This is the moving surface at the rear of a survey aircraft's right wing; it steers pitch and roll. We need 200 a year.

Datum: the hinge axis, swept back 14.5°. u runs outward along it from the aircraft's centre line.

- Wing opening: front face 5.4 mm ahead of the axis; sides parallel to flight, 159.0 and 399.3 mm from the centre line.
- Wing at the axis: 12 mm thick inboard, 9 mm outboard. Its trailing edge is 3.1 mm thick, 41 to 30 mm behind the axis.
- Travel: ±20°.
- Pivot: 3 mm tube on the axis, u 186 to 406, fixed in this part. It turns in two eyes, 5.4 mm across and 3 mm wide, at u 280 and 396, held from ahead.
- Drive: 2.9 mm rod on the axis, turning aft at u 182 with 8 mm radius and reaching 24 mm. It runs in a bush 5 mm across, which ends at u 164.7.
- Load: 2.5 N of air; torque 0.07 N m lasting, 0.2 N m when the servo stalls.
- Lands on wet grass; must be light.

The surface must be light and survive grass, so I mould it in expanded polypropylene foam of 45 g/l.

The nose is an arc of 4.6 mm radius about the hinge axis. It leaves 0.8 mm to the wing's face at every angle. The flats above and below the arc lean back 20°, so at full travel one stands upright and keeps the same gap. Ahead of the grooves the lower one would be a lip too thin for the mould, so the nose is cut away there: from 2.5 mm below the axis along the tube, and from 0.2 mm below it along the rod. The ends clear the opening by 1.3 mm when the surface is level and by 0.7 mm at full travel; the inboard end clears the rod's bush by 0.3 mm.

From the nose the flanks run straight to a 3.1 mm edge, matching the wing's; the edge stands 5 mm behind the wing's own.

Grooves open from below take the pivot tube and the bent rod, so both are laid in and bonded without threading. At 0.07 N m the rod's straight leg would press up on bare foam with about 0.13 MPa at its tip; when it pushes down, the glue holds it. A stalled servo's 0.2 N m would make that 0.37 MPa, and this foam gives way at about 0.2 MPa: the rod would dent it and the surface lose its trim. So a strip of 0.5 mm glass-fibre sheet, 12 mm wide and 16 mm long, lies across the groove under the straight leg. Its recess is 0.7 mm deep, so that strip and glue end flush with the underside. An acrylic glue made for polypropylene bonds rod and strip to the foam and fills the groove between them, as epoxy hardly sticks to it; that spreads the load to 0.09 MPa, whichever way the rod pushes. Strip and glue weigh about 0.3 g.

Two notches, 4.2 mm wide, leave 0.6 mm on each side of the eyes. They go right through, because a skin over them would be too thin for the mould.

Over the rod's tip the groove leaves 2.1 mm of foam, which is too thin for the mould as well. So the mould forms the leg's groove only to 13 mm behind the axis, where 3.1 mm is left; a hot tool then melts in the last 11 mm. The program builds both shapes: `moulded` is for the mould, and `result` is the surface with its whole groove, ready for rod and strip.

The part in CadQuery (millimetres):

```python
"""Right elevon.

The origin is the aircraft's nose, on the wing's chord plane: x points out to the right, y forward, z up.
A station is the distance behind the nose. The hinge axis lies at z = 0 and crosses the centre line at station 226.
"""

import math
import cadquery as cq

CAMBER, REFLEX, EDGE = 0.2, 0.78, 3.1  # camber factor, chord share where the camber reverses, trailing edge thickness
INNER, OUTER = (94, 78, 295.3, 24.5), (378, 200.7, 355.7, 16)
MARK_D, MARK_DEEP = 4.5, 0.3  # the moulds' steam vents leave round marks
ELEVON_MARKS = [(166, 273), (221.5, 301), (279, 300), (278, 332), (339, 329), (393, 354)]
HINGE, SWEEP, THROW = 226, 14.5, 20
ELEVON_X = (160.3, 398)
ELEVON_NOSE = 4.6
ELEVON_OVER = 5
LEVER_U = 6.5
LEVER_T = 3.42
BORE_D, BUSH_PLAY = 3, 0.1  # the bore of the drive rod's bushes, and how much thinner the rod is
SHAFT_D = BORE_D - BUSH_PLAY
FORK_U = 80
FORK_L = 16.2
TORQUE_U, TORQUE_R, TORQUE_LEG = (FORK_U + FORK_L - 5, 182), 8, 24  # wing rod, of drawn stainless steel
LEG_STRIP, STRIP_GLUE = (12, TORQUE_LEG - TORQUE_R, 0.5), 0.2  # glass-fibre strip under the rod's straight leg, and the glue over and around it
BUSH_U = (LEVER_U + LEVER_T + 0.2, FORK_U + FORK_L + 0.2, 154.7)
PIVOT_D = 3
PIVOT_U = 186
PIVOT_L = 220
EYE_U = (280, 396)
EYE_D = 5.4
EYE_W = 3
COS, SIN = math.cos(math.radians(SWEEP)), math.sin(math.radians(SWEEP))
HINGE_PLANE = cq.Plane(origin=(0, -HINGE, 0), xDir=(COS, -SIN, 0), normal=(0, 0, 1))  # x runs out along the hinge, y points forward


def foil(share, chord, thickness, edge=EDGE):
    """Heights of the lower and upper surface at that share of the chord."""
    half = 5 * thickness * (0.2969 * share ** 0.5 - 0.126 * share - 0.3516 * share ** 2 + 0.2843 * share ** 3 - 0.1036 * share ** 4) + edge / 2 * share
    middle = CAMBER * chord * share * (1 - share) * (REFLEX - share)
    return middle - half, middle + half


def wing_row(x):
    return [a + (b - a) * (x - INNER[0]) / (OUTER[0] - INNER[0]) for a, b in zip(INNER, OUTER)]


def wing_surface(x, station):
    _, front, rear, thickness = wing_row(x)
    return foil((station - front) / (rear - front), rear - front, thickness)


def hinge_box(u0, u1, v0, v1, z0, z1):
    """A block square to the hinge: u runs out along it, v forward."""
    return (
        cq.Workplane(HINGE_PLANE)
        .workplane(offset=z0)
        .moveTo((u0 + u1) / 2, (v0 + v1) / 2)
        .rect(u1 - u0, v1 - v0)
        .extrude(z1 - z0)
    )


def across_hinge(u):
    """The plane square to the right hinge: x forward, y up."""
    return cq.Plane(origin=(u * COS, -HINGE - u * SIN, 0), xDir=(SIN, COS, 0), normal=(COS, -SIN, 0))


def slot_section(diameter, u):
    """A groove on the hinge line: round above, open below."""
    r, flat = diameter / 2, 0.05
    return (
        cq.Workplane(across_hinge(u))
        .moveTo(-r, -9)
        .lineTo(-r, flat)
        .tangentArcPoint((-flat, r), relative=False)
        .lineTo(flat, r)
        .tangentArcPoint((r, flat), relative=False)
        .lineTo(r, -9)
        .close()
    )


def mould_marks(skin, marks):
    """Round marks, sunk a little into the top of a skin."""
    return (
        cq.Workplane("XY")
        .workplane(offset=0.5)
        .pushPoints([(x, -station) for x, station in marks])
        .circle(MARK_D / 2)
        .extrude(20)
        .cut(skin.translate((0, 0, -MARK_DEEP)))
    )


def elevon_section(u):
    """Square to the hinge: a round nose that clears the wing over the whole throw, and straight flanks."""
    x, station = u * COS, HINGE + u * SIN
    half = max(wing_surface(min(x, ELEVON_X[1]), station)[1], ELEVON_NOSE)
    rate = (OUTER[2] - INNER[2]) / (OUTER[0] - INNER[0])
    chord = (wing_row(x)[2] + ELEVON_OVER - station) / (COS + rate * SIN)
    turn = math.radians(THROW)
    shoulder, tip = (ELEVON_NOSE - half * math.sin(turn)) / math.cos(turn), ELEVON_NOSE / math.cos(turn)
    points = [(-chord, -EDGE / 2), (shoulder, -half), (tip, 0), (shoulder, half), (-chord, EDGE / 2)]
    return (
        cq.Sketch()
        .polygon(points + points[:1])
        .vertices(">>X[-2]")
        .fillet(0.8)
        .reset()
        .vertices(">X")
        .fillet(ELEVON_NOSE)
        .reset()
        .moved(across_hinge(u).location)
    )


def elevon_pockets():
    """Grooves from below for the torque rod's bent end and for the pivot tube, reliefs that take away the thin lip ahead of them, and notches for the hinge eyes."""
    start, end = BUSH_U[2], PIVOT_U + PIVOT_L
    reliefs = [hinge_box(u0, u1, 0, 7, -9, z) for u0, u1, z in ((start, TORQUE_U[1] - 2, -0.2), (PIVOT_U, end, -2.5))]
    notches = [
        hinge_box(u - EYE_W / 2 - 0.6, u + EYE_W / 2 + 0.6, -EYE_D / 2 - 0.5, 7, -9, 9).edges("|Z").fillet(0.8)
        for u in EYE_U
    ]  # open above too: a skin there is too thin for the mould
    bent_path = (
        cq.Workplane(HINGE_PLANE)
        .moveTo(start, 0)
        .lineTo(TORQUE_U[1] - TORQUE_R, 0)
        .tangentArcPoint((TORQUE_U[1], -TORQUE_R), relative=False)
        .lineTo(TORQUE_U[1], -TORQUE_LEG)
        .wire()
    )
    return [
        slot_section(SHAFT_D, start).sweep(bent_path, transition="transformed"),
        slot_section(PIVOT_D, PIVOT_U).extrude(PIVOT_L),
        *reliefs,
        *notches,
    ]


def strip_recess(skin):
    """Room for the glass-fibre strip and its glue, sunk into the underside of a skin."""
    width, length, thick = LEG_STRIP
    half = width / 2 + STRIP_GLUE
    room = hinge_box(TORQUE_U[1] - half, TORQUE_U[1] + half, -TORQUE_LEG - STRIP_GLUE, length - TORQUE_LEG + STRIP_GLUE, -9, 0)
    return room.cut(skin.translate((0, 0, thick + STRIP_GLUE)))


def elevon_outside():
    x0, x1 = ELEVON_X
    blank = (
        cq.Workplane("XY")
        .placeSketch(elevon_section(x0 / COS - 4), elevon_section(x1 / COS + 16))
        .loft(ruled=True)
    )
    plan = (
        cq.Workplane("XY")
        .workplane(offset=-10)
        .polyline([(x0, -250), (x1, -250), (x1, -364), (x0 + 20, -380), (x0, -304)])
        .close()
        .extrude(20)
        .edges(cq.selectors.NearestToPointSelector((x1, -364, 0)))
        .fillet(5)
        .edges(cq.selectors.NearestToPointSelector((x0, -304, 0)))
        .fillet(20)
    )
    return blank.intersect(plan).cut(mould_marks(blank, ELEVON_MARKS)).cut(strip_recess(blank))


def make_right_elevon():
    elevon = elevon_outside()
    for groove in elevon_pockets():
        elevon = elevon.cut(groove)
    return elevon


result = make_right_elevon()  # after the hot tool
```
